When the crawler passes under broken edges and hanging roots, its camera head should not take the scrape. Each of the head's two flat sides gets a shield, so we need 80 a year.

Datum: the pan axis, x to the tail, y across, heights from the head's middle. The shield lies on a flat cover at height 53, which runs from x -30 to 95 and 20 to each side. Four M3 screws hold both, at x -18 and 89, y ±16.5. Beside the cover, the head's shoulders are 35 to each side and lie at height 37. The camera's front comes to x -41 while it looks ahead; as it pans, its corners swing out to x -56.2.

The head turns about its long axis. Fixed parts begin 64.8 from that axis, and lamps stand at x 115; keep 5 clear of both. A knock is about 1 J. Sewer water, grit, no sharp edges.

A flat strip would guard the cover only. I turn its four edges down, so that they reach over the head's shoulders and slide along a wall instead of catching on it.

The sheet is stainless 316, 1.5 thick: it may be scratched bare and still not rust. The flat part is 137 x 40. The long sides bend by 60° with 10 mm of straight edge. They reach over the 35 mm shoulders and end 1.3 above them.

The nose bends by 30° and comes to x -58.3, some 17 ahead of the camera's front while it looks ahead, and still 2 ahead of the camera's corner when it is panned by about 43°, so the shield touches first. That takes 11 mm of straight edge: with 7 mm the nose would end at x -54.8, and that corner would stand 1.4 ahead of the shield. The tail bends by 45° and ends at x 108, which leaves 7 to the lamps. Both tabs are 36 wide.

All bends have an inner radius of 12, formed over one mandrel. The farthest point is then 59.1 from the turning axis, 5.7 inside the fixed parts. The four 3.4 holes are drilled after forming, so that the bends can't shift them. The free corners are rounded. As cut, the sheet's edges are sharp, so all of them, and the rims of the holes, are broken by 0.3 after drilling; the model shows them square and carries this as a note.

CAD program (CadQuery, mm):

```python
"""Head guard. z = 0 is its underside, which lies on the cover at height 53; x and y start at the pan axis."""

import math
import cadquery as cq

ARM_SCREWS = [(x, y) for x in (-18, 89) for y in (-16.5, 16.5)]
HEAD_GUARD_T = 1.5
HEAD_GUARD_Y = 20
HEAD_GUARD_R = 12
HEAD_GUARD_X0, HEAD_GUARD_X1 = -42, 95
HEAD_WING, HEAD_NOSE, HEAD_TAIL, HEAD_TAB_W = (60, 10), (30, 11), (45, 5), 36  # angle and straight length of the bent edges; the nose ends 2 ahead of the panned camera's corner
CLEAR = {2: 2.4, 2.5: 2.9, 3: 3.4, 4: 4.5, 5: 5.5, 6: 6.6, 8: 9, 10: 11}  # ISO 273 medium


def polar(r, angle):
    return r * math.cos(math.radians(angle)), r * math.sin(math.radians(angle))


def bent_edge(angle, leg, width, corner):
    """An edge of the head guard that leaves the origin along +x and turns down."""
    r, t = HEAD_GUARD_R, HEAD_GUARD_T

    def on(radius, turned):
        x, z = polar(radius, 90 - turned)
        return x, z - r

    return (
        cq.Workplane("XZ")
        .moveTo(*on(r, 0))
        .threePointArc(on(r, angle / 2), on(r, angle))
        .polarLine(leg, -angle)
        .polarLine(t, 90 - angle)
        .polarLine(leg, 180 - angle)
        .threePointArc(on(r + t, angle / 2), on(r + t, 0))
        .close()
        .extrude(width / 2, both=True)
        .edges()
        .filter(lambda e: abs(e.Length() - t) < 1e-3 and e.Center().x > 1)
        .fillet(corner)
    )


length, middle = HEAD_GUARD_X1 - HEAD_GUARD_X0, (HEAD_GUARD_X0 + HEAD_GUARD_X1) / 2
guard = cq.Workplane("XY", origin=(middle, 0, 0)).box(
    length, 2 * HEAD_GUARD_Y, HEAD_GUARD_T, centered=(True, True, False)
)
wing = bent_edge(*HEAD_WING, length, HEAD_WING[1] - 1)
for s in (-1, 1):
    guard = guard.union(wing.rotate((0, 0, 0), (0, 0, 1), s * 90).translate((middle, s * HEAD_GUARD_Y, 0)))
nose = bent_edge(*HEAD_NOSE, HEAD_TAB_W, HEAD_NOSE[1] - 1)
guard = guard.union(nose.rotate((0, 0, 0), (0, 0, 1), 180).translate((HEAD_GUARD_X0, 0, 0)))
tail = bent_edge(*HEAD_TAIL, HEAD_TAB_W, HEAD_TAIL[1] - 1)
guard = guard.union(tail.translate((HEAD_GUARD_X1, 0, 0)))
screw_holes = cq.Workplane("XY").pushPoints(ARM_SCREWS).circle(CLEAR[3] / 2).extrude(HEAD_GUARD_T)
guard = guard.cut(screw_holes)

result = guard  # all edges and the rims of the holes are broken by 0.3 after drilling
```
